A two-stage air cylinder needs a wall between its long barrel below and its short barrel above, both 140 mm inside and 150 mm outside, at up to 1.0 MPa on either side. Taking the lower barrel's end face as zero, the upper barrel starts at 36 mm and the short piston must stop at 42 mm, landing with up to 15.4 kN, while its 35 mm push rod slides through the middle; from below, a 45 mm cushion nut rises to 20 mm and must trap air for its last 22 mm. An R 1/4 elbow at 8.5 mm and 0° feeds the lower room, an R 1/4 speed controller at 27.5 mm and 90° serves the upper one, and an 8 mm needle in an M12 x 1 gland at 180° bleeds the cushion, in 120 units a year.

Length is the tight dimension here. From end to end the divider is 48 mm, and the centre uses all of it: a 27 mm cushion pocket, a 12 mm bush seat, a 1.5 mm land, a 4.7 mm O-ring groove, a 1.8 mm land and a 1 mm relief. The O-ring keeps the two rooms apart along the push rod.

It is turned from 6061-T6 bar, then drilled. A 6 mm spigot at each end centres a barrel and carries its gasket. The upper spigot's rim, outside the 126 mm relief, is the short piston's stop: 15,400 N on about 2,600 mm² is 6 MPa.

The two ports work differently. The lower one opens into the pocket behind the cushion seal, so the nut shuts it on entering, and a 3 mm hole takes the trapped air to the needle. The upper one turns through a 6 mm duct, 55 mm from the axis, into the relief, where the air can spread under a piston resting on the rim.

The model, in build123d:

```python
"""Upper divider."""

from math import radians, tan
from build123d import *

EDGE = 0.5
BORE = 140
BARREL_D = 150
UPPER_H = 36
SPIGOT_D, SPIGOT_H, RELIEF_D, RELIEF_H = BORE - 0.08, 6, 126, 1  # air spreads in the relief
GASKET, GASKET_W, GASKET_AT = (137, 2), 2.65, 3.4
ROD = 35
ROD_HOLE = 35.4
BUSH_D = 41
BUSH_H = 12
ROD_RING_D = 41
ROD_RING_W = 4.7
LAND = 1.5
POCKET_D = 48
POCKET_H = 27
CUSHION_SEAL_D, CUSHION_SEAL_H, CUSHION_SEAL_AT = 55, 5, 2.5
NEEDLE_Z, NEEDLE_WELL_D, NEEDLE_WELL_H = 12.5, 20, 13
GLAND_TAP = (12, 1, 25, 28)
NEEDLE_BORE, NEEDLE_MOUTH, NEEDLE_SEAT_D, NEEDLE_SEAT_R = 8, 9.4, 5, 31
BYPASS_D = 3
BYPASS_R = 34
PORT = (13.16, 1.337, 11, 14)
PORT_Z = 8.5
DUCT_D, DUCT_R = 8, 55
AIRWAY = 6
BARREL_R = BARREL_D / 2
UP = (Align.CENTER, Align.CENTER, Align.MIN)


def shaft(d, z0, z1, low=EDGE, high=EDGE):
    """One diameter with a chamfer at each end; 0 leaves that end square."""
    return list(dict.fromkeys([(d - 2 * low, z0), (d, z0 + low), (d, z1 - high), (d - 2 * high, z1)]))


def bore(d, z0, z1, low=EDGE, high=EDGE):
    return [(2 * d - x, z) for x, z in shaft(d, z0, z1, low, high)]


def lower_spigot():
    return shaft(SPIGOT_D, -SPIGOT_H, 0, EDGE, 0)


def body_and_spigot(h):
    return shaft(BARREL_D, 0, h, 0, 0) + shaft(SPIGOT_D, h, h + SPIGOT_H, 0)


def lower_relief():
    return bore(RELIEF_D, -SPIGOT_H, RELIEF_H - SPIGOT_H, 0, 0)


def upper_relief(h):
    return bore(RELIEF_D, h + SPIGOT_H - RELIEF_H, h + SPIGOT_H, 0, 0)


def gasket_groove(z):
    return GASKET[0], z - GASKET_W / 2, GASKET_W


FLOOR = SPIGOT_H - RELIEF_H  # from a barrel seat to the relief's floor
UPPER_BUSH_Z = POCKET_H - SPIGOT_H
UPPER_OUT = lower_spigot() + body_and_spigot(UPPER_H)
UPPER_IN = (lower_relief() + bore(POCKET_D, -FLOOR, UPPER_BUSH_Z, EDGE, 0) + bore(BUSH_D, UPPER_BUSH_Z, UPPER_BUSH_Z + BUSH_H, EDGE, 0)
            + bore(ROD_HOLE, UPPER_BUSH_Z + BUSH_H, UPPER_H + FLOOR, 0) + upper_relief(UPPER_H))
UPPER_GROOVES = [(CUSHION_SEAL_D, CUSHION_SEAL_AT - SPIGOT_H, CUSHION_SEAL_H), (ROD_RING_D, UPPER_BUSH_Z + BUSH_H + LAND, ROD_RING_W)]
NEEDLE_LEAD = NEEDLE_MOUTH / 2 / tan(radians(30))


def revolved(points, mode=Mode.ADD):
    with BuildSketch(Plane.XZ) as section:
        with BuildLine():
            Polyline([(d / 2, z) for d, z in points], close=True)
        make_face()
    revolve(section.sketch, Axis.Z, mode=mode)


def turned(outline, mode=Mode.ADD):
    revolved([(0, outline[0][1]), *outline, (0, outline[-1][1])], mode)


def bored(outline):
    turned(outline, Mode.SUBTRACT)


def grooved(from_d, *grooves):
    for d, z, w in grooves:
        revolved([(from_d, z), (d, z), (d, z + w), (from_d, z + w)], Mode.SUBTRACT)


def underneath(points, z=0):
    return Locations([Pos(x, y, z) * Rot(180, 0, 0) for x, y in points])


def radial(angle, z, r=BARREL_R):
    """A place on the side of the cylinder: its z points outward, its x down."""
    return Rot(0, 0, angle) * Pos(r, 0, z) * Rot(0, 90, 0)


def drilled(d, depth):
    Cylinder(d / 2, depth, align=(Align.CENTER, Align.CENTER, Align.MAX), mode=Mode.SUBTRACT)


def tapped(d, pitch, thread_depth, drill_depth):
    drilled(d, thread_depth)
    drilled(round(d - pitch, 1), drill_depth)


def port_to_face(angle, z, face_z, r=BARREL_R):
    with Locations(radial(angle, z, r)):
        tapped(*PORT)
        drilled(DUCT_D, r - DUCT_R + DUCT_D / 2)
    with Locations(Rot(0, 0, angle) * Pos(DUCT_R, 0, (z + face_z) / 2)):
        Cylinder(AIRWAY / 2, abs(face_z - z), mode=Mode.SUBTRACT)


def port_to_pocket(angle, z):
    with Locations(radial(angle, z)):
        tapped(*PORT)
        drilled(DUCT_D, BARREL_R - POCKET_D / 2 + 1)


def needle_valve(z, face_z):
    with Locations(radial(180, z)):
        drilled(NEEDLE_WELL_D, NEEDLE_WELL_H)
        tapped(*GLAND_TAP)
        with underneath([(0, 0)], -GLAND_TAP[3]):  # lead-in for the O-ring
            Cone(NEEDLE_MOUTH / 2, 0, NEEDLE_LEAD, align=UP, mode=Mode.SUBTRACT)
        drilled(NEEDLE_BORE, BARREL_R - NEEDLE_SEAT_R)
        drilled(NEEDLE_SEAT_D, BARREL_R - POCKET_D / 2 + 1)
    with Locations((-BYPASS_R, 0, (z + face_z) / 2)):
        Cylinder(BYPASS_D / 2, abs(face_z - z), mode=Mode.SUBTRACT)


with BuildPart() as divider:
    turned(UPPER_OUT)
    bored(UPPER_IN)
    grooved(BORE, gasket_groove(-GASKET_AT), gasket_groove(UPPER_H + GASKET_AT))
    grooved(ROD, *UPPER_GROOVES)
    port_to_pocket(0, PORT_Z)
    port_to_face(90, UPPER_H - PORT_Z, UPPER_H + SPIGOT_H)
    needle_valve(NEEDLE_Z, -SPIGOT_H)

result = divider.part
```
